At the tip of a drone's spray lance, a small powered box tilts to aim the jet. This part joins the box to the lance.

Datum: the middle of the tilt axis.

- The lance is a carbon tube of 27 mm bore. Its end is 43 mm behind the axis and its centre 20 mm above it. A 4 mm lead comes out of the bore to the box.
- The box is 60.4 mm wide over its pivot bosses. On one side its servo's 6 mm shaft reaches 36.5 mm from the middle, with a flat 2.5 mm from the shaft's centre that can be set to face any way. On the other side is a plain 4.2 mm pivot bore.
- It tilts 60° down and 35° up. Between the sides, keep free 26 mm behind the axis and all the space below it.
- Loads: 38 N downward, 2 N m from the servo.
- Constant spray.
- 150 a year.

The box needs support on both sides and room to swing beneath the lance, which makes this a fork with a raised base. It is milled from 6061-T6 in one piece, so both pivots stay in line; they are reamed before the gap is cut.

The arms are 6 mm thick and 61 mm apart, 0.3 mm clear of each boss. The base is 8 mm thick, and its underside slopes from 2 to 5 mm above the axis, so the box's lower end passes below it.

One pivot is a 6 mm hole on the servo's shaft. An M3 set screw enters square to the arm's slanted top and bears on the flat. Its tip is about 2 mm across, so 2 N m loads the tip's edge with 2 / 0.001 = 2,000 N, to be tested. The other is 3.98 mm, for a pressed 4 mm pin.

A spigot, 26.8 mm across and 32 mm long, is bonded in the lance. A 16 mm bore through it passes the lead.

The part in CadQuery (millimetres):

```python
"""Head fork."""

import cadquery as cq

X = cq.Vector(1, 0, 0)
LANCE_BORE = 27
HEAD_DROP = 20
FORK_GAP, FORK_ARM, FORK_BASE, FORK_PLUG = 30.5, 6, (35, 43), 32
SPLINE_D = 6
PITCH = {3: 0.5}

FORK_EDGE = cq.Vector(0, -11, 2), cq.Vector(0, FORK_BASE[0] - 8, HEAD_DROP + 15)  # the slanted top of the fork's arms
FORK_UP = X.cross(FORK_EDGE[1] - FORK_EDGE[0]).normalized()

(front, back), (nose, crest) = FORK_BASE, FORK_EDGE
outer = FORK_GAP + FORK_ARM

fork = (
    cq.Workplane("YZ")
    .polyline([(nose.y, nose.z), (1, -11), (back, HEAD_DROP - 15), (back, HEAD_DROP + 15), (crest.y, crest.z)])
    .close()
    .extrude(outer, both=True)
)
fork = fork.edges("|X").edges("<Y or <Z").fillet(7)
fork = fork.edges("|X and >Z").edges("<Y").fillet(6)

# The gap between the arms
fork = fork.cut(cq.Workplane("XY").box(2 * FORK_GAP, front + 20, 60).translate((0, (front - 20) / 2, 10)))

# The plug for the lance, and the bore through it
fork = fork.union(
    cq.Workplane("XZ", origin=(0, back, HEAD_DROP)).circle((LANCE_BORE - 0.2) / 2).extrude(-FORK_PLUG)
)
fork = fork.cut(
    cq.Workplane("XZ", origin=(0, front, HEAD_DROP)).circle(16 / 2).extrude(-(back - front + FORK_PLUG + 1))
)

# The reamed holes in the arms
fork = fork.cut(cq.Workplane("YZ", origin=(outer, 0, 0)).circle(SPLINE_D / 2).extrude(-(FORK_ARM + 1.5)))
fork = fork.cut(cq.Workplane("YZ", origin=(-outer, 0, 0)).circle(3.98 / 2).extrude(FORK_ARM + 1.5))

# The set screw's M3 hole, from the slanted top into the spline's hole
rise = FORK_UP.dot(nose)
set_plane = cq.Plane(origin=X * (FORK_GAP + FORK_ARM / 2) + FORK_UP * rise, xDir=X, normal=FORK_UP)
fork = fork.cut(cq.Workplane(set_plane).circle(3 / 2).extrude(-(rise - SPLINE_D / 2 + 2.2 * PITCH[3])))

result = fork
```
